- Guides and seals the piston rod where it leaves an air cylinder, and centres the cylinder on the clamp's head.
- Rod: 19.92 mm, chromed, 56.3 mm stroke, about one a second.
- Datum: the front face of the cylinder's cap. Behind it the cap has a counterbore, 36 mm in diameter and 11 mm deep.
- Ahead of it lie a 10 mm plate with a 32.0 mm bore, then the head's pilot bore, 32.15 mm and 7 mm deep.
- Bought seals to house: a combined rod seal and wiper, 20 x 26 x 3.9 mm, and an O-ring of 1.5 mm cord against the cap.
- Pressure up to 8 bar on the cap's side; greasy dust on the other.
- The plant changes worn ones itself, so removal should need no press. 3,000 a year.

Bronze runs well on chrome with little grease, so guide and seal carrier are one piece, turned from phosphor bronze.

It has two outside diameters. The 35.95 mm body is 11 mm long and fills the cap's counterbore, so the plate traps it once the cylinder is bolted up. Nothing is pressed or threaded, and it slides out for repair. The 31.95 mm nose passes through the plate and 6 mm into the head, which lines up all three. It is 0.05 mm slack in the plate and 0.2 mm in the head.

The rod seal's groove lies 2.5 mm from the nose's tip, where the wiper meets dust first. Behind it almost 20 mm of plain bore, 20.0 mm in diameter, guides the rod. The O-ring's groove has a 33.5 mm root, which squeezes the cord from 1.5 to 1.25 mm against the cap. Chamfers of 0.5 mm at both ends of the bore let the rod in.

The model, in build123d:

```python
"""Gland. z runs along the rod, from 0 at the nose's tip toward the cylinder; the cap's front face lies at z = 16."""

from build123d import *

LEAD = 0.5
PILOT_D = 32
SMALL_GROOVE = 2
PLATE_T = 10
ROD_D = 20
GLAND_D, GLAND_L, GLAND_NOSE, GLAND_PLAY = 36, 11, 6, 0.05
GLAND_SEAL_D, GLAND_SEAL_AT, ROD_SEAL_D, ROD_SEAL_AT, ROD_SEAL_W = 33.5, 4, 26, 2.5, 4.15


def outline(corners, plane=Plane.XY):
    """A sketch through corners (u, v), or (u, v, radius) where the corner is rounded."""
    with BuildSketch(plane) as sketch:
        area = sum(a[0] * b[1] - b[0] * a[1] for a, b in zip(corners, corners[1:] + corners[:1]))
        Polygon(*[c[:2] for c in (corners if area > 0 else corners[::-1])], align=None)
        for u, v, radius in (c for c in corners if len(c) == 3):
            fillet(sketch.vertices().sort_by_distance((u, v, 0))[0], radius)
    return sketch.sketch


def half_section(corners):
    """The (diameter, z) outline of a round piece, ready to revolve about z."""
    return outline([(d / 2, *rest) for d, *rest in corners], Plane.XZ)


def groove(d, root, at, width):
    return [(d, at), (root, at), (root, at + width), (d, at + width)]


GLAND_END = GLAND_NOSE + PLATE_T + GLAND_L

nose, body, shoulder = PILOT_D - GLAND_PLAY, GLAND_D - GLAND_PLAY, GLAND_END - GLAND_L
outside = [(nose - 2 * LEAD, 0), (nose, LEAD), (nose, shoulder), (body, shoulder), *groove(body, GLAND_SEAL_D, shoulder + GLAND_SEAL_AT, SMALL_GROOVE),
           (body, GLAND_END - LEAD), (body - 2 * LEAD, GLAND_END)]
inside = [(ROD_D + 2 * LEAD, 0), (ROD_D, LEAD), *groove(ROD_D, ROD_SEAL_D, ROD_SEAL_AT, ROD_SEAL_W), (ROD_D, GLAND_END - LEAD), (ROD_D + 2 * LEAD, GLAND_END)]
with BuildPart() as gland:
    revolve(half_section(outside + inside[::-1]), Axis.Z)

result = gland.part
```
